Caps get lost on the bench, so the outlet cap of this dispenser needs a strap that ties it to the spout tube.

Distances are from the nozzle's vertical axis; heights are from the middle of the cap's groove, with the cap screwed on.

- Cap: groove 13.4 mm across and 1.4 mm high, with a 14.4 mm sloped bead below and a 16 mm flange above. The cap turns 2.3 times to undo, and the strap must not wind up. In all it has to drop 18.3 mm to clear the nozzle.
- Spout tube: 6.5 mm across, horizontal, its axis at 35.9 mm. It carries a nozzle 9 mm across.
- Cover over the tube: open below, at least 19 mm between its walls from 66 to 53 mm out. The strap's tube end must stay in that stretch.

The only load is the cap's weight and a light tug. The strap is steamed at 121 °C. Yearly quantity 8,000.

The strap must be soft enough to let the cap hang aside, and long enough to let it off the nozzle. It is die-cut from 1 mm PP sheet, which needs only a cheap cutting die, and then bent hot to lie neatly when the cap is on. Straightening its 20 mm bend strains the surface by only 1/41 = 2.4%.

At the cap is a ring with a 13.7 mm hole. It stretches 5% once to pass the 14.4 mm bead, then sits loose in the groove, so the cap turns without winding the strap.

At the tube is an eye with a 12 mm hole, which passes the 9 mm nozzle and slides on the tube. It is 18.2 mm outside, to fit the cover's 19 mm.

The hole centres are 76 mm apart along the strap. With the cap on, the eye hangs 58 mm out. With the cap lowered to clear the tip and the eye slid to 53 mm, the distance is √(53² + 52.5²) = 75 mm, so it just reaches.

The strap is 3 mm wide and widens into the eye.

The model, in CadQuery:

```python
"""Tether. Its origin lies under the cap's ring."""

from math import cos, radians, sin
import cadquery as cq

OUTLET_Z = 254
TUBE_D = 6.5
REACH = 134.2
CAP_TOP = 221.3
CAP_FLANGE_H = 2.5
CAP_GROOVE_H = 1.4
TETHER_T, TETHER_W, TETHER_BEND, TETHER_ANGLE, TETHER_X = 1, 3, 20, 60, 76
EYE_D, EYE_HOLE, RING_D, RING_HOLE = 18.2, 12, 20, 13.7
GUSSET = [(3, 8.4), (17, TETHER_W / 2)]  # from the eye's centre, half width
TETHER_Z = CAP_TOP - CAP_FLANGE_H - (CAP_GROOVE_H + TETHER_T) / 2  # underside at the cap
EYE_Z = OUTLET_Z + (TUBE_D - EYE_HOLE * sin(radians(TETHER_ANGLE)) + TETHER_T * cos(radians(TETHER_ANGLE))) / 2
TETHER_SLOPE = (EYE_Z - TETHER_Z - TETHER_T / 2 - (TETHER_BEND + TETHER_T / 2) * (1 - cos(radians(TETHER_ANGLE)))) / sin(radians(TETHER_ANGLE))
TETHER_LEVEL = REACH - TETHER_X - (TETHER_BEND + TETHER_T / 2) * sin(radians(TETHER_ANGLE)) - TETHER_SLOPE * cos(radians(TETHER_ANGLE))

hinge = [(-TETHER_LEVEL, y, TETHER_BEND + TETHER_T) for y in (0, 1)]
eye = (
    cq.Workplane("XY", origin=(-TETHER_LEVEL - TETHER_SLOPE, 0, 0))
    .circle(EYE_D / 2)
    .extrude(TETHER_T)
    .moveTo(TETHER_SLOPE / 2, 0)
    .rect(TETHER_SLOPE, TETHER_W)
    .extrude(TETHER_T)
    .polyline([(x, -y) for x, y in GUSSET] + GUSSET[::-1])
    .close()
    .extrude(TETHER_T)
    .moveTo(0, 0)
    .circle(EYE_HOLE / 2)
    .cutBlind(TETHER_T)
    .rotate(*hinge, TETHER_ANGLE)
)
bend = (
    cq.Workplane("YZ", origin=(-TETHER_LEVEL, 0, 0))
    .center(0, TETHER_T / 2)
    .rect(TETHER_W, TETHER_T)
    .revolve(TETHER_ANGLE, (0, TETHER_BEND + TETHER_T / 2), (1, TETHER_BEND + TETHER_T / 2))
)
tether = (
    cq.Workplane("XY")
    .circle(RING_D / 2)
    .extrude(TETHER_T)
    .moveTo(-TETHER_LEVEL / 2, 0)
    .rect(TETHER_LEVEL, TETHER_W)
    .extrude(TETHER_T)
    .moveTo(0, 0)
    .circle(RING_HOLE / 2)
    .cutBlind(TETHER_T)
    .union(bend)
    .union(eye)
)

result = tether
```
